- Houses the needle that sets an air motor's speed, and joins the air hose to the motor.
- Datum: where the outlet's axis crosses the upright stem's axis.
- The outlet screws 10 mm into a 1/4 NPT socket. On the opposite side, the hose brings a 1/8-27 NPT female coupler.
- The stem has a 40° cone that shuts a 5 mm opening 4 mm above the datum. Its M8 × 1 thread lies at 10.9 to 19.4 mm when shut, and rises 5 mm to open.
- A washer, 9.3 mm across and 1 mm thick, stops the stem at 24.4 mm. Above it a 6 × 2 mm O-ring seals the 6 mm stem. An M13 × 1 gland nut closes over both at 28 mm and reaches down to 18.
- It passes 460 l/min of free air at 5.5 bar, and holds 7 bar.
- Wet stations. 1,000 a year.

Three threaded ends point three ways from a small block. Milled from solid, they would need about 25 cm³ of brass, most of it cut away, so I investment cast the body and cut only the ends and the bores. Brass doesn't rust in the wet.

The inlet's axis is 7 mm above the outlet's. Its 5.3 mm bore thus opens above the seat and the outlet's below it, with 1.35 mm of brass between outlet and seat.

The 5 mm seat is the narrowest bore. At 6.5 bar absolute, 460 l/min shrinks to 71 l/min, which passes it at 60 m/s, far below the speed of sound.

The stem's thread starts at 10 mm, just above the inlet. The packing recess is 9.4 mm across, which squeezes the O-ring's 2 mm cord to 1.7. Seat, thread and recess are cut in one chucking, so the needle closes centrally.

The inlet's thread is 7 mm long. The block between the ends is 17 mm wide.

The part in FreeCAD (millimetres):

```python
"""Valve body. Needle valve: the threaded tail at +x opens above the seat, the 1/4-18 NPT outlet at -x below it."""

import FreeCAD as App
import Part
from FreeCAD import Vector

WAX_STOCK = 0.6
NPT_QUARTER = (13.7, 1.411)             # 1/4-18 NPT, over the pipe
NPT_EIGHTH = (10.3, 0.941)              # 1/8-27 NPT
NPT_TAPER = 1 / 16                      # ASME B1.20.1, on the diameter
STEM_THREAD = (8, 1)
GLAND_THREAD = (13, 1)
RELIEF_W, RELIEF_DEPTH = 2, 0.7         # groove in which a fine thread ends
PORT_DEPTH = 10
NIPPLE_NECK = 2.5
VALVE_W, VALVE_BOTTOM, VALVE_SHOULDER, VALVE_TOP = 17, -8.5, 13, 28
SPIGOT_FOOT = VALVE_W / 2 + 0.7          # where the turning of outlet and tail ends
AIRWAY_D, SEAT_D, SEAT_Z, STEM_THREAD_END = 5.3, 5, 4, 10
INLET_Z, TAIL_THREAD_L = 7, 7           # the tail is a 1/8 NPT end for the hose's coupler
INLET_END = 3.2                         # the inlet drill stops in the chamber's wall; its point passes 1.5 over the seat's edge
OUTLET_END, TAIL_END = -SPIGOT_FOOT - NIPPLE_NECK - PORT_DEPTH, SPIGOT_FOOT + NIPPLE_NECK + TAIL_THREAD_L
PACKING_D = 9.4
PACKING_DEPTH = 3.6
GLAND_SPIGOT = 13
X, Y, Z = Vector(1, 0, 0), Vector(0, 1, 0), Vector(0, 0, 1)


def outline(points):
    """A face on XZ through (u, v); it is a half section to revolve about Z."""
    corners = [Vector(u, 0, v) for u, v in points]
    return Part.Face(Part.makePolygon(corners + corners[:1]))


def turned(points, place=App.Placement()):
    """The half section through (r, z), revolved about Z and then placed."""
    solid = outline(points).revolve(Vector(0, 0, 0), Z, 360)
    if solid.Volume < 0:
        solid.reverse()
    solid.Placement = place
    return solid


def blind_hole(d, depth, place):
    """A drilled hole down from z = 0 with its point."""
    r = d / 2
    return turned([(0, 0), (r, 0), (r, -depth), (0, -depth - 0.6 * r)], place)


def pipe_end(tip, size=NPT_QUARTER, length=PORT_DEPTH):
    """The (r, z) corners of a male NPT end, from its tip upward."""
    r, chamfer = size[0] / 2, round(0.7 * size[1], 1)
    small = r - NPT_TAPER / 2 * (length - chamfer)
    return [(small - chamfer, tip), (small, tip + chamfer), (r, tip + length), (r, tip + length + NIPPLE_NECK)]


def valve_tail():
    """The (r, x) corners of the valve's 1/8-27 NPT inlet, from its tip inward."""
    return [(r, TAIL_END - z) for r, z in pipe_end(0, NPT_EIGHTH, TAIL_THREAD_L)]


def valve_body_casting():
    """Investment casting, parted on y = 0: an octagonal block with three plain spigots."""
    quarter = App.Rotation(Z, 90)
    spigots = [(App.Placement(Vector(0, 0, 0), quarter), GLAND_THREAD[0], VALVE_TOP),
               (App.Placement(Vector(0, 0, 0), App.Rotation(Y, -90) * quarter), NPT_QUARTER[0], -OUTLET_END),
               (App.Placement(Vector(0, 0, INLET_Z), App.Rotation(Y, 90) * quarter), NPT_EIGHTH[0], TAIL_END)]
    w, c = VALVE_W / 2, 4
    block = outline([(c - w, VALVE_BOTTOM), (w - c, VALVE_BOTTOM), (w, VALVE_BOTTOM + c), (w, VALVE_SHOULDER - c),
                     (w - c, VALVE_SHOULDER), (c - w, VALVE_SHOULDER), (-w, VALVE_SHOULDER - c), (-w, VALVE_BOTTOM + c)])
    block.translate(Vector(0, -w, 0))
    casting = block.extrude(Vector(0, VALVE_W, 0))
    casting = casting.makeFillet(0.4, casting.Edges)
    for place, d, length in spigots:
        r, height = d / 2 + WAX_STOCK, length + WAX_STOCK
        spigot = Part.makeCylinder(r, height)
        spigot.Placement = place
        casting = casting.fuse(spigot)
        # The spigot's root: all edges of its skin but the seam and the rim at its tip
        tip = place.multVec(Vector(0, 0, height))
        skins = [f for f in casting.Faces if isinstance(f.Surface, Part.Cylinder) and abs(f.Surface.Radius - r) < 1e-4]
        root = [e for f in skins for e in f.Edges
                if not isinstance(e.Curve, Part.Line) and (e.CenterOfMass - tip).Length > 1]
        casting = casting.makeFillet(0.55, root)
    return casting


gland, foot, floor = GLAND_THREAD[0] / 2, VALVE_TOP - GLAND_SPIGOT, VALVE_TOP - PACKING_DEPTH
core = (STEM_THREAD[0] - STEM_THREAD[1]) / 2
along_x = App.Rotation(Y, 90)

valve = valve_body_casting().common(Part.makeBox(2 * SPIGOT_FOOT, 2 * VALVE_W, 2 * foot, Vector(-SPIGOT_FOOT, -VALVE_W, -foot)))

# The spigots as turned
valve = valve.fuse(turned([(0, foot), (gland - RELIEF_DEPTH, foot), (gland - RELIEF_DEPTH, foot + RELIEF_W), (gland, foot + RELIEF_W),
                           (gland, VALVE_TOP - RELIEF_DEPTH), (gland - RELIEF_DEPTH, VALVE_TOP), (0, VALVE_TOP)]))
valve = valve.fuse(turned([(0, OUTLET_END), *pipe_end(OUTLET_END), (0, -SPIGOT_FOOT)], App.Placement(Vector(0, 0, 0), along_x)))
valve = valve.fuse(turned([(0, TAIL_END), *valve_tail(), (0, SPIGOT_FOOT)], App.Placement(Vector(0, 0, INLET_Z), along_x)))

# Airways, seat, stem thread and packing recess
valve = valve.cut(blind_hole(AIRWAY_D, 1 - OUTLET_END, App.Placement(Vector(OUTLET_END, 0, 0), App.Rotation(Y, -90))))
valve = valve.cut(blind_hole(AIRWAY_D, TAIL_END - INLET_END, App.Placement(Vector(TAIL_END, 0, INLET_Z), along_x)))
valve = valve.cut(turned([(0, 0), (SEAT_D / 2, 0), (SEAT_D / 2, SEAT_Z), (core, SEAT_Z), (core, STEM_THREAD_END),
                          (STEM_THREAD[0] / 2, STEM_THREAD_END), (STEM_THREAD[0] / 2, floor), (PACKING_D / 2, floor),
                          (PACKING_D / 2, VALVE_TOP - 0.5), (PACKING_D / 2 + 0.2, VALVE_TOP), (0, VALVE_TOP)]))

result = valve.removeSplitter()
Part.show(result)
```
